- Holds a small gear motor and a pivot bush at the right distance from each other, inside the cap of a swinging turret.
- Datum: swing axis, x right, y forward, z from the table.
- Pivot bush: 10 mm outside, on the axis, its flange resting at z = 292.2.
- Motor: stands on the same level at (0, 22), 16 mm across, boss 6 mm, two M2 holes at x = ±5.5.
- Turret wall: boss faces at x = 23.5 with 2.3 mm pilots at (y, z) = (−13, 284.5) and (38, 284.5), and a 2.95 mm locating peg at (12.5, 284.5).
- Below: a crank round the motor's axis, its hub 6.6 mm across at the foot and 6.3 mm at its top at z = 290, its arm up to z = 285; a lever between z = 279.6 and 281.6 that swings out to x = ±16; and a steel arm that sweeps the whole width up to z = 278.
- Leads up to 4 mm thick rise past (0, −15).
- The crank pushes motor and bush apart sideways with up to 19 N, a couple of 0.3 N m.
- 20,000 a year.

The swing angle depends on the distance between bush and motor, 22 mm. Punched in one plate, both holes keep that distance whatever the plastic cap does. The plate is 1.2 mm galvanised steel, stamped and bent once, and needs no later coating.

The underside of its flat top lies at z = 291, 1 mm above the crank. It has a 10 mm hole into which the bush is pressed, a 6.1 mm hole that centres the motor's boss, and two 2.2 mm holes for the motor's screws. Their heads, 4 mm across and 1.6 mm high, hang down beside the crank's hub with only 0.3 mm to spare, so they must be no wider.

On the right it is bent down into a flange 61 mm long, which is screwed to the wall. The two screws are 51 mm apart, so the 0.3 N m couple puts only about 6 N on each. The peg's 3 mm hole sets the position, and the 3.2 mm screw holes have play. The flange ends at z = 280, 2 mm above the sweeping arm and 6 mm to the side of the lever. The rear left corner is cut away to x = 12, where the leads come up.

CAD program (FreeCAD, mm):

```python
"""Motor plate. Carries the swing motor and the bush of the upper pivot; its flange is screwed to the right half of the cap."""

import math
import FreeCAD as App
import Part
from FreeCAD import Vector

BIG_CLEAR = 3.2
PIVOT_BUSH = 10
CRANK_Y = 22
SWING_BOSS = 6
SWING_HOLES = 11
PLATE_Z, PLATE_T, PLATE_BEND, PLATE_X, PLATE_FOOT = 291, 1.2, 1.2, 23.5, 280
PLATE_LEFT, PLATE_REAR, PLATE_FRONT, PLATE_NOTCH = -11, -18, 43, (12, -9)
PLATE_SCREWS, PLATE_PEG, PLATE_PEG_AT = [(-13, 284.5), (38, 284.5)], 3, (12.5, 284.5)
PLATE_BEND_X, PLATE_BEND_Z = PLATE_X - PLATE_T - PLATE_BEND, PLATE_Z - PLATE_BEND
PLATE_HOLES = [(PIVOT_BUSH, 0, 0), (SWING_BOSS + 0.1, 0, CRANK_Y), (2.2, -SWING_HOLES / 2, CRANK_Y), (2.2, SWING_HOLES / 2, CRANK_Y)]  # size and place


def outline(points):
    """A face through corners (x, y) or (x, y, radius)."""
    spots = [Vector(p[0], p[1], 0) for p in points]
    arcs = []
    for k, p in enumerate(points):
        spot, radius = spots[k], p[2] if len(p) > 2 else 0
        into = (spot - spots[k - 1]).normalize()
        out = (spots[(k + 1) % len(spots)] - spot).normalize()
        half = into.getAngle(out) / 2
        reach = radius * math.tan(half)
        middle = spot + (out - into).normalize() * (radius / math.cos(half) - radius)
        arcs.append((spot - into * reach, middle, spot + out * reach))
    edges = []
    for k, (start, middle, end) in enumerate(arcs):
        if (start - arcs[k - 1][2]).Length > 1e-5:
            edges.append(Part.LineSegment(arcs[k - 1][2], start).toShape())
        if (end - start).Length > 1e-5:
            edges.append(Part.Arc(start, middle, end).toShape())
    return Part.Face(Part.Wire(edges))


def level(z):
    return App.Placement(Vector(0, 0, z), App.Rotation())


def across(x):
    """Profiles on it are drawn in y and z."""
    return App.Placement(Vector(x, 0, 0), App.Rotation(Vector(1, 1, 1), 120))


def plate_top():
    """Its rear left corner is cut away where the leads rise."""
    x, y = PLATE_NOTCH
    return [(PLATE_BEND_X, PLATE_FRONT), (PLATE_LEFT, PLATE_FRONT, 8), (PLATE_LEFT, y, 8), (x, y, 4), (x, PLATE_REAR, 4), (PLATE_BEND_X, PLATE_REAR)]


def plate_flange():
    return [(PLATE_REAR, PLATE_BEND_Z), (PLATE_REAR, PLATE_FOOT, 2), (PLATE_FRONT, PLATE_FOOT, 2), (PLATE_FRONT, PLATE_BEND_Z)]


top = outline(plate_top()).extrude(Vector(0, 0, PLATE_T)).transformed(level(PLATE_Z).toMatrix())

# The bend turns the right end of the top down into the flange
bend_end = Part.Face(Part.makePolygon([
    Vector(PLATE_BEND_X, PLATE_REAR, PLATE_Z),
    Vector(PLATE_BEND_X, PLATE_FRONT, PLATE_Z),
    Vector(PLATE_BEND_X, PLATE_FRONT, PLATE_Z + PLATE_T),
    Vector(PLATE_BEND_X, PLATE_REAR, PLATE_Z + PLATE_T),
    Vector(PLATE_BEND_X, PLATE_REAR, PLATE_Z),
]))
bend = bend_end.revolve(Vector(PLATE_BEND_X, 0, PLATE_BEND_Z), Vector(0, 1, 0), 90)

flange = outline(plate_flange()).extrude(Vector(0, 0, -PLATE_T)).transformed(across(PLATE_X).toMatrix())

plate = top.multiFuse([bend, flange]).removeSplitter()

holes = []
for d, x, y in PLATE_HOLES:
    holes.append(Part.makeCylinder(d / 2, PLATE_T + 2, Vector(x, y, PLATE_Z - 1)))
for d, (y, z) in [(BIG_CLEAR, at) for at in PLATE_SCREWS] + [(PLATE_PEG, PLATE_PEG_AT)]:
    holes.append(Part.makeCylinder(d / 2, PLATE_T + 2, Vector(PLATE_X - PLATE_T - 1, y, z), Vector(1, 0, 0)))

result = plate.cut(holes)
Part.show(result)
```
